Between an air cylinder's moving plate and the shoe that pushes a plastic housing there is a gap of 12 mm. This part fills it. The cylinder's plate is steel, 38 mm wide and 42 mm high, with two M4 threads 22 mm apart, 8.5 mm above its lower edge. The shoe is 17 mm high, lies level with that lower edge, and is held by the same two screws, which pass through this part. The push is 200 N, and its line lies 16 mm to one side of the plate's middle, to the left on one cylinder and to the right on the other. Housings are set down by hand close in front, and should not meet bare steel. Two per machine, 200 a year.

This is a spacer in compression that also shields the housing, so I mill it from phenolic laminate, 12 mm thick to fill the gap.

Its width of 38 mm matches the cylinder's plate, and the load needs it: the push acts 16 mm off the middle, still inside the half-width of 19 mm, so the block stays pressed on the plate and the screws need not hold it from tipping.

It is 45 mm high, so it covers the steel plate's front and stands 3 mm above it. The corners are rounded to 1.5 mm.

Two 4.5 mm holes, 22 mm apart and 8.5 mm above the lower edge, let the shoe's screws through to the plate. The part needs no threads of its own. It is symmetrical, so one piece serves both cylinders.

The model, in build123d:

```python
"""Pusher upright."""

from build123d import *

CLEARANCE = {3: 3.4, 4: 4.5, 5: 5.5, 8: 9}  # ISO 273, medium


def grid(first, second):
    return [(a, b) for a in first for b in second]


def about(half, middle=0):
    return middle - half, middle + half


PUSH_BLOCK = (38, 12, 45)
PUSH_SHOE = (70, 20, 17)
PUSH_SCREWS = grid(about(11), (PUSH_SHOE[2] / 2,))


def way(side):
    """The unit vector of "+X", "-Y" and so on."""
    return tuple(int(side[0] + "1") * (axis == side[1]) for axis in "XYZ")


def on(side, level, spots=((0, 0),)):
    """Places on the face at that level which looks toward side; spots give the other two coordinates, in x, y, z order."""
    k = "XYZ".index(side[1])
    return [Plane((*spot[:k], level, *spot[k:]), x_dir=way("+Y" if k == 0 else "+X"), z_dir=way(side)).location for spot in spots]


def drill(places, d, depth):
    with Locations(*places):
        Cylinder(d / 2, depth, align=(Align.CENTER, Align.CENTER, Align.MAX), mode=Mode.SUBTRACT)


def pad(places, width, height, radius, depth, mode=Mode.ADD):
    """Rounded rectangles that stand out of a face."""
    with BuildSketch(*places) as outline:
        RectangleRounded(width, height, radius)
    extrude(outline.sketch, depth, mode=mode)


width, depth, height = PUSH_BLOCK
with BuildPart() as upright:
    pad(on("-Y", 0, [(0, height / 2)]), width, height, 1.5, depth)
    drill(on("+Y", 0, PUSH_SCREWS), CLEARANCE[4], depth)

result = upright.part
```
